We need the large front cover of a driverless pallet truck, 300 a year, for indoor use where knees and trolleys bump into it. Heights are from the floor, depths from the cover's foremost point. A steel skirt ends at 137 mm; a black trim band starts at 577 mm with its front 19 mm further back. The steel side panels are 862 mm apart outside and start 162 mm back. The body's front facets run back at 30°. Blocks bonded behind them and screwed to the chassis hold the cover, so it needs no screw holes of its own.

A charging plate shows through the cover, centred at 460 mm. It is 256 mm wide at the foot, 276 at the top and 112 high, with R16 corners, and its face is flush with the cover's. A rim 8 mm wider lies 3 mm behind that face. The plate is fixed to the chassis, and the cover must not push it about.

At 862 x 438 mm and 300 a year, an injection mould would cost too much per cover, and sheet steel would dent and need several joints. ABS sheet, thermoformed over one tool and trimmed, gives the whole front in one piece.

The wall is 3 mm, which brings the cover flush with the charging plate and in front of its rim. The cover comes off its tool fore and aft, so the sides have 1.3° of draft. The front leans back 2.5° to meet the trim band. The creases beside the front are soft at the foot, R130, and tighten to R14 at the top; the side corners are R40.

The cover runs from 138 to 576 mm and stops 161 mm back, so each seam is 1 mm. The window is routed after forming, 0.8 mm larger than the charging plate all round, so the cover can shift that far up or sideways before it moves the plate. Straight inwards it has no play: the plate's rim touches the back of the wall, so any push beside the window, even a light one, bears on the plate, and the plate's fixing must hold it.

CAD program (CadQuery, mm):

```python
"""Front cover: x runs across, y back from 24 mm in front of its foremost point, z up from the floor."""

import math
import cadquery as cq

HALF = 431
NOSE = 24
LEAN, FACET = 2.5, 30  # the front leans back; the facets beside it
CORNER_Y, CORNER_R = 139, 40
CREASE_R, CREASE_FOOT_R = 14, 130  # the crease softens towards the floor
JOINT_Y = 185
SEAM_Z = 137
BAND_Z = 576
SHELL = 3
SEAM = 1
CHARGE_Z, CHARGE_TOP, CHARGE_FOOT, CHARGE_H = 460, 276, 256, 112
DRAFT = 1


def sin(angle):
    return math.sin(math.radians(angle))


def cos(angle):
    return math.cos(math.radians(angle))


def tan(angle):
    return math.tan(math.radians(angle))


def front_y(z):
    return NOSE + (z - SEAM_Z) * tan(LEAN)


def plan(z, crease, inset=0.0):
    """Right half of the body's outline at that height: crease, corner."""
    front, side = front_y(z) + inset / cos(LEAN), HALF - inset
    corner = CORNER_Y + inset * tan((90 - FACET) / 2)
    return [(side - (corner - front) / tan(FACET), front, crease - inset), (side, corner, CORNER_R - inset)]


def cover_body(z0, z1, inset, rear):
    """The body's front between two heights, solid, back to y = rear."""
    crease = lambda z: CREASE_FOOT_R + (CREASE_R - CREASE_FOOT_R) * (z - SEAM_Z) / (BAND_Z - SEAM_Z)
    side = lambda y: HALF - inset + (y - JOINT_Y) * tan(1.3 * DRAFT)

    def section(z):
        (fx, fy, fr), (x, y, r) = plan(z, crease(z), inset)
        cx, cy = side(y), y + (side(y) - x) * tan(FACET)
        flare = math.degrees(math.atan2(side(rear) - cx, rear - cy))
        # distances from the sharp corners to the ends of their arcs
        f = fr * tan(FACET / 2)
        c = r * tan((90 - flare - FACET) / 2)
        a = (fx - f, fy)
        b = (fx + f * cos(FACET), fy + f * sin(FACET))
        d = (cx - c * cos(FACET), cy - c * sin(FACET))
        e = (cx + c * sin(flare), cy + c * cos(flare))
        return (
            cq.Workplane("XY", origin=(0, 0, z))
            .moveTo(*a)
            .lineTo(fx + f, fy, forConstruction=True)
            .moveTo(*a)
            .radiusArc(b, -fr)
            .lineTo(*d)
            .tangentArcPoint(e, relative=False)
            .lineTo(side(rear), rear)
            .lineTo(-side(rear), rear)
            .lineTo(-e[0], e[1])
            .tangentArcPoint((-d[0], d[1]), relative=False)
            .lineTo(-b[0], b[1])
            .tangentArcPoint((-a[0], a[1]), relative=False)
            .close()
            .val()
        ) if False else (
            cq.Workplane("XY", origin=(0, 0, z))
            .moveTo(-a[0], a[1])
            .lineTo(*a)
            .tangentArcPoint(b, relative=False)
            .lineTo(*d)
            .tangentArcPoint(e, relative=False)
            .lineTo(side(rear), rear)
            .lineTo(-side(rear), rear)
            .lineTo(-e[0], e[1])
            .tangentArcPoint((-d[0], d[1]), relative=False)
            .lineTo(-b[0], b[1])
            .tangentArcPoint((-a[0], a[1]), relative=False)
            .wire()
            .val()
        )

    return cq.Workplane(obj=cq.Solid.makeLoft([section(z) for z in (z0, z1)], True))


def charge_opening(grow=0.0):
    foot, top, h = CHARGE_FOOT / 2 + grow, CHARGE_TOP / 2 + grow, CHARGE_H / 2 + grow
    return (
        cq.Workplane("XZ", origin=(0, NOSE, CHARGE_Z))
        .polyline([(foot, -h), (top, h), (-top, h), (-foot, -h)])
        .close()
        .extrude(-40)
        .edges("|Y")
        .fillet(16 + grow)
    )


result = (
    cover_body(SEAM_Z + SEAM, BAND_Z, 0, JOINT_Y)
    .cut(cover_body(SEAM_Z - 5, BAND_Z + 5, SHELL, JOINT_Y + 5))
    .cut(charge_opening(0.8))
)
```
